- Job: outer leg of a toy arm's upper link. It takes the shoulder drive and supports one side of the elbow.
- Datum: shoulder axis, x toward the elbow; depth outward from the arm's middle plane.
- Shoulder: 3 mm steel pin; turret bracket face at depth 27.4.
- Drive: greased wheel, 12 teeth, module 1, profile shift +0.5, centres 18.5, depth 8.5 to 24.5. It meets the leg between 125° and 212° from x.
- A 24-tooth gear shares the drive. Its two 4.6 mm pegs, with screw pilots, end at depth 19.2, at (0, ±6).
- Arm core: flat face at depth 8, 16 wide, screw pilots at x = 41 and 62.
- Elbow: 3 mm pin at x = 135. Within 25 mm of it, only depth 19.3 to 23.3 is free.
- Load: 0.88 N m at the shoulder when the drive slips, half of it on this part's teeth. The other half comes in through the second gear's pegs, so the leg passes all of it to the core.
- Indoors; 50,000 a year.

The leg must be gear, beam and bearing at once, so I mould it in one piece of ABS. The centres call for 24 unshifted teeth. I leave them off toward the arm, where the wheel never comes.

Half the load is 0.44 N m, or 37 N at 12 mm radius. On 6.5 mm of face, with a form factor of 0.34, that is about 17 MPa, which ABS carries. The beam takes the whole 0.88 N m; as a channel 16 mm high with 2 mm sides, it sees about 5 MPa.

A hollow block from x = 35 to 69 bridges the 10 mm to the core. Two screws pass down deep wells in it. Beside the shoulder bore, two shallow counterbores locate the second gear's pegs. They are 4.55 mm across, a light press into which the two screws draw the pegs. The screws have 0.15 mm of room to each side, so a lead-in of 0.2 mm centres the pegs first. At 4.75 mm the counterbores would leave 0.15 mm of play, which would let the gears stand 0.15 mm out of step at the teeth. This leg's teeth could then take the whole load, 73 N and about 33 MPa, which leaves ABS little in hand. Half the load bends the meshing teeth by only about 0.04 mm, so even 0.05 mm out of step would leave some 60 N, or 27 MPa, on this leg's. The press takes out the play, and each gear carries its half, as nearly as the teeth of the two mouldings line up.

Toward the elbow the beam is grooved lengthwise from its inner face, which leaves ribs on a 1.8 mm floor and avoids a thick section. It ends in a tongue 3.5 mm thick, with 0.3 and 0.2 mm to its neighbours. Everything draws across the arm, so the mould needs no slides.

The model, in build123d:

```python
"""Far leg. Z is the brief's depth with its sign reversed: depth 8 is Z = -8."""

from collections import defaultdict
from functools import cache
from math import acos, atan2, cos, degrees, pi, radians, sin, tan
from build123d import *

CUT = Mode.SUBTRACT
O = (0, 0)
draft = 0.6
wall = 1.8
corner_r = 0.8
screw_clear_d = 2.6
pin_run_d = 3.12
dowel_fit = 4.55  # a light press on the second gear's 4.6 pegs
pressure_angle, addendum, dedendum = 20, 0.9, 1.2
coarse = 1
backlash = 0.22
arm_backlash = 0.06
sector_z = 24
upper_len = 135
upper_half = 8
leg_screws, dowel_holes = [(41, 0), (62, 0)], [(0, 6), (0, -6)]
far_leg_z = (-24.5, -18)
far_back = -19.3
link_face = -23  # the tongue's outer face lies 0.1 outside this level


def polar(r, angle, at=O):
    return at[0] + r * cos(radians(angle)), at[1] + r * sin(radians(angle))


def bearing(a, b):
    return degrees(atan2(b[1] - a[1], b[0] - a[0]))


def figure(edges):
    face = Face(Wire(edges))
    return Sketch([face if face.normal_at().Z > 0 else -face])


def outline(points, r=0):
    shape = figure(Wire.make_polygon(points).edges())
    return Sketch([shape.face().fillet_2d(r, shape.vertices())]) if r else shape


def rect(xs, ys, r=0):
    return outline([(xs[0], ys[0]), (xs[1], ys[0]), (xs[1], ys[1]), (xs[0], ys[1])], r)


def about(middle, half):
    return middle - half, middle + half


def strap(a, b, w):
    way = bearing(a, b)
    end = lambda p, turn: [polar(w / 2, way + turn + k, p) for k in (-90, 0, 90)]
    front, back = end(b, 0), end(a, 180)
    return figure([Edge.make_three_point_arc(*front), Edge.make_line(front[2], back[0]), Edge.make_three_point_arc(*back), Edge.make_line(back[2], front[0])])


def fan(r0, r1, a0, a1, at=O):
    arcs = [[polar(r, a, at) for a in (a0, (a0 + a1) / 2, a1)] for r in (r0, r1)]
    return figure([*(Edge.make_three_point_arc(*arc) for arc in arcs), *(Edge.make_line(arcs[0][k], arcs[1][k]) for k in (0, 2))])


def involute(angle):
    return tan(angle) - angle


def teeth(z, m, inside=False, play=backlash, shift=0, stout=False):
    """An involute gear with a tooth on +X; inside: the room in a ring gear, which has a gap on +X; stout: the teeth widen to the root."""
    r, slant = m * z / 2, radians(pressure_angle)
    base = r * cos(slant)
    tip, root = (r + dedendum * m, r - 0.7 * m) if inside else (r + (addendum + shift) * m, r - (dedendum - shift) * m)
    thick = pi * m / 2 + 2 * shift * m * tan(slant) + (play if inside else -play)
    flank = lambda q: degrees(thick / (2 * r) + involute(slant) - involute(acos(min(base / q, 1))))
    half = lambda q: flank(q) * (base / q + 0.08 if stout and q < base else 1)
    start, edges = base if base > root + 0.15 else root, []
    for k in range(z):
        at = lambda q, s, k=k: polar(q, 360 * k / z + s * half(q))
        for s in (-1, 1):
            edges.append(Edge.make_three_point_arc(at(start, s), at((start + tip) / 2, s), at(tip, s)))
            if start > root:
                edges.append(Edge.make_line(at(root, s), at(start, s)))
        edges += [Edge.make_line(at(tip, -1), at(tip, 1)), Edge.make_line(at(root, 1), at(root, -1, k + 1))]
    return figure(edges)


def drafted(shape, z0, z1, slope=draft):
    neutral = Plane((0, 0, z0), z_dir=(0, 0, 1 if z1 > z0 else -1))
    blocks = [Solid.extrude(face.moved(Pos(0, 0, z0)), (0, 0, z1 - z0)) for face in shape.faces()]
    return [block.draft([f for f in block.faces() if abs(f.normal_at().Z) < 0.5], neutral, slope) for block in blocks]


def prism(shape, z0, z1, mode=Mode.ADD, slope=draft):
    """True to size at z0, and drafted toward z1."""
    add(drafted(shape, z0, z1, slope), mode=mode)


def pocket(shape, mouth, floor, slope=draft):
    prism(shape, mouth, floor, CUT, slope)


def rounded(block, mouth, r=corner_r):
    """The block with every edge rounded but those of its mouth."""
    block = block.solid()
    beside = defaultdict(list)
    for face in block.faces():
        for edge in face.edges():
            beside[edge].append(face.normal_at(edge.position_at(0.5)))
    return block.fillet(r, [e for e, normals in beside.items() if abs(e.center().Z - mouth) > 0.01 and normals[0].get_angle(normals[-1]) > 60])


def hollow(shape, mouth, floor, slope=draft, r=corner_r):
    """A pocket with rounded inside corners."""
    add([rounded(block, mouth, r) for block in drafted(shape, mouth, floor, slope)], mode=CUT)


def taper(length):
    return 2 * abs(length) * tan(radians(draft))


def pegs(places, d, root, tip, mode=Mode.ADD):
    """Drafted round pegs or bosses, d across at the tip."""
    add([Solid.make_cone((d + taper(tip - root)) / 2, d / 2, abs(tip - root), Plane((*p, root), z_dir=(0, 0, 1 if tip > root else -1))) for p in places],
        mode=mode)


def bores(places, d, mouth, floor):
    """Drafted holes, d across at the floor."""
    pegs(places, d, mouth, floor, CUT)


def holes(places, d, z0, z1):
    add([Solid.make_cylinder(d / 2, abs(z1 - z0), Plane((*p, min(z0, z1)))) for p in places], mode=CUT)


def across(shape, y0, y1):
    """A figure in X and Z, carried from y0 to y1."""
    return Solid.extrude((Pos(0, y0, 0) * Plane.XZ.location * shape).face(), (0, y1 - y0, 0))


def sector_teeth():
    return teeth(sector_z, coarse, play=arm_backlash, stout=True)


@cache
def make_far_leg():
    (back, face), cheek, seam, block = far_leg_z, -27, -8, (35, 69)
    with BuildPart() as part:
        prism((sector_teeth() - fan(8, 20, -52.5, 52.5)) + rect((0, 108), about(0, upper_half)), back, face)
        prism(rect(block, about(0, upper_half - taper(face - back) / 2)), face, seam)
        prism(rect((block[0] - 6, block[1]), about(0, upper_half)), back, cheek)
        add(across(outline([(block[0] - 7, cheek - 1), (block[0] - 7, back), (block[0] - 4, back), (block[0] + 1, cheek - 1)]), -9, 9), mode=CUT)
        pegs([O], 7, back, cheek)
        pocket(rect((107.8, 120), about(0, 9)), back, link_face - 0.1)
        prism(strap((104, 0), (upper_len, 0), 15), link_face - 0.1, far_back - 0.3)
        hollow(rect((block[0] + wall, block[1] - wall), about(0, upper_half - 2.1)), seam, cheek + wall)
        hollow(rect((14, block[0] - 2), about(0, upper_half - 2)), face, back + wall)
        for y in (-4.6, -1.55, 1.55, 4.6):
            pocket(rect((block[1] + 2, 106), about(y, 0.8)), face, back + wall)
        pegs(leg_screws, 7.2, cheek + 1, seam)
        prism(rect((block[0] + 1, leg_screws[0][0]), about(0, 2.9)), cheek + 1, seam)
        bores(leg_screws, 4.5, cheek, seam - 2)
        holes(leg_screws, screw_clear_d, seam - 2, seam)
        pocket(fan(3.4, 8.8, -50, 50) + fan(3.4, 8.8, 130, 230), face, back + wall)
        # Pressed seats of the second gear's pegs, each with a 45 degree lead-in
        holes(dowel_holes, dowel_fit, face - 1.2, face)
        add([Solid.make_cone(dowel_fit / 2 + 0.2, dowel_fit / 2 - 0.1, 0.3, Plane((*at, face), z_dir=(0, 0, -1))) for at in dowel_holes], mode=CUT)
        bores(dowel_holes, screw_clear_d, back, face - 1.2)
        bores([O], pin_run_d, face, cheek)
        bores([(upper_len, 0)], pin_run_d, far_back - 0.3, link_face - 0.1)
    return part.part


result = make_far_leg()
```
